- It guides five leads (6, 6, 5, 5 and 4.5 mm) round a robot's roll axis, which turns ±165°. They lie side by side, turn back in a rolling U and return on the turning nose.
- Datum: the roll axis and a fixed plate's face, z = 0. Angles run anticlockwise, seen from the nose.
- Fixed gear case: 142 mm across, to z = 52 mm.
- Turning parts: screw heads out to radius 83 mm from z = 49 mm; the gear's output flange, radius 85 mm, from z = 54 mm; the nose, radius 86 mm, from z = 64 mm; cover ties inward to radius 93.5 mm.
- Leads enter by a 28 mm hole at radius 85 mm, -61°.
- M4 screws come through the plate at radius 76.5 mm, -100° and -150°.
- A 14 mm wide lead clamp with an M4 screw sits at z = 18 mm, radius 78 mm, 4°. It is 10 mm high and reaches from z = 2.2 mm to 38.3 mm. Its underside is hollow, to 86 mm radius.
- Under a cover that isn't sealed; 400 a year.

The leads need a trough with a floor, a back and a roof, open only toward the nose. Printed in PA12 powder, it comes out in one piece with 2 mm walls and no tool.

The floor has a radius of 82 mm. The roof begins at 89.5 mm, which leaves 7.5 mm for 6 mm leads, and ends at 91.5 mm, 2 mm inside the turning ties. Under the roof there is 33 mm of width for a row of 27.3 mm.

From z = 31 mm a ramp lifts the bend to radius 84.5 mm, over the turning screw heads. The guide stops at 47 mm, 2 mm short of them.

Near the entry the floor dips along an 86 mm radius set 10 mm off centre, so the clamp's hollow underside seats fully. The roof is open above the clamp. A slot of about 7 mm beside the entry lets each lead slip in sideways. Three bosses take heat-set M4 inserts.

CAD program (FreeCAD, mm):

```python
"""Loop guide. A trough round the gear case of A4, the roll axis, along z; the plate's face lies at z = 45. It is open to the front, where a ramp lifts the bend over the reducer's screws."""

import math
import FreeCAD as App
import Part
from FreeCAD import Vector

X, Z = Vector(1, 0, 0), Vector(0, 0, 1)


def polar(r, angle, centre=(0, 0)):
    return centre[0] + r * math.cos(math.radians(angle)), centre[1] + r * math.sin(math.radians(angle))


def side_by_side(diameters, gap):
    """The middles of leads that lie in a row, from the row's edge."""
    return [sum(other + gap for other in diameters[:i]) + d / 2 for i, d in enumerate(diameters)]


def disc(r, z0, z1):
    return Part.makeCylinder(r, z1 - z0, Vector(0, 0, z0))


A4_CASE = 142
EARTH_D = 4.5
DRUM_PLATE_X = (29, 45)
WRIST_WAY_ANGLE = -61
GUIDE_SCREWS = [polar(76.5, a) for a in (-100, -150)]  # about A4
NOSE_R = 86
FLEX_D = (6, 6, 5, 5, EARTH_D)  # the power and the resolver leads of A6 and A5, and the earth wire
LOOP_LANES = side_by_side(FLEX_D, 0.2)
LOOP_X, LOOP_FLOOR, LOOP_ROOF, LOOP_WALL, LOOP_RAMP = (DRUM_PLATE_X[1], 80, 92), 82, 89.5, 2, 2.5  # the guide's back, the end of its roof and of its floor
LOOP_REAR, LOOP_DIP = LOOP_X[0] + LOOP_WALL + 0.2, polar(-10, -35)  # the floor dips round this centre, where the leads come in and are clamped
LEAD_CLAMP = (14, 10)
CLAMP_POST = 6.8
POST_AT = 2 * LOOP_LANES[1] - LOOP_LANES[0] - FLEX_D[0] / 2 + CLAMP_POST / 2
STANDING_CLAMP = Vector(*polar(NOSE_R, 0, LOOP_DIP), LOOP_REAR + POST_AT)  # its screw lies along x

(back, mouth, end), bore, outside = LOOP_X, A4_CASE / 2 + 0.2, LOOP_ROOF + LOOP_WALL
inside, dip_end = back + LOOP_WALL, mouth + 4


def dip(r):
    return Part.makeCylinder(r, end - back, Vector(*LOOP_DIP, back))


def cut_out(inner, outer, first, last, z0, z1):
    a, b, c = (Vector(*polar(inner, angle), z0) for angle in (first, (first + last) / 2, last))
    d, e, f = (Vector(*polar(outer, angle), z0) for angle in (last, (first + last) / 2, first))
    wire = Part.Wire([
        Part.Arc(a, b, c).toShape(),
        Part.LineSegment(c, d).toShape(),
        Part.Arc(d, e, f).toShape(),
        Part.LineSegment(f, a).toShape(),
    ])
    return Part.Face(wire).extrude(Vector(0, 0, z1 - z0))


def is_rim(edge, r, z):
    return isinstance(edge.Curve, Part.Circle) and abs(edge.Curve.Radius - r) < 1e-4 and abs(edge.Curve.Center.z - z) < 1e-4


profile = [(bore + 0.6, back), (outside, back), (outside, mouth), (LOOP_ROOF, mouth), (LOOP_ROOF, inside), (LOOP_FLOOR, inside), (LOOP_FLOOR, mouth - 4),
           (LOOP_FLOOR + LOOP_RAMP, end), (bore, end), (bore, back + 0.6)]
points = [Vector(r, 0, z) for r, z in profile]
p = Part.Face(Part.makePolygon(points + points[:1])).revolve(Vector(0, 0, 0), Z, 360)
p = p.makeFillet(1.5, [e for e in p.Edges if is_rim(e, LOOP_ROOF, mouth) or is_rim(e, LOOP_FLOOR + LOOP_RAMP, end)])

bosses = [Part.makeCylinder(5.5, 12, Vector(*at, back)) for at in GUIDE_SCREWS]
bosses.append(Part.makeCylinder(5.5, 12, STANDING_CLAMP - X * 12, X))

p = p.cut(disc(LOOP_ROOF, inside, dip_end).cut(dip(NOSE_R)))
hollow = disc(LOOP_FLOOR - LOOP_WALL, inside, end).common(dip(NOSE_R - LOOP_WALL))
for boss in bosses:
    hollow = hollow.cut(boss)
p = p.cut(hollow)
p = p.cut(disc(LOOP_FLOOR - LOOP_WALL, dip_end + LOOP_WALL, end)).removeSplitter()
p = p.cut(cut_out(77.3, LOOP_ROOF, WRIST_WAY_ANGLE - 9, WRIST_WAY_ANGLE + 9, back, inside))  # the leads' way in
p = p.cut(cut_out(85, outside + 1, WRIST_WAY_ANGLE - 9, WRIST_WAY_ANGLE - 4.5, back, mouth))  # they are slipped in through this slot
p = p.cut(Part.makeBox(13, LEAD_CLAMP[0] + 2, POST_AT + 0.2 + 30, STANDING_CLAMP + Vector(7, -LEAD_CLAMP[0] / 2 - 1, -POST_AT - 0.2)))
for at in GUIDE_SCREWS:
    p = p.cut(Part.makeCylinder(2.5, 10, Vector(*at, back)))
p = p.cut(Part.makeCylinder(2.5, 11, STANDING_CLAMP - X * 10, X))

result = p.removeSplitter()
Part.show(result)
```
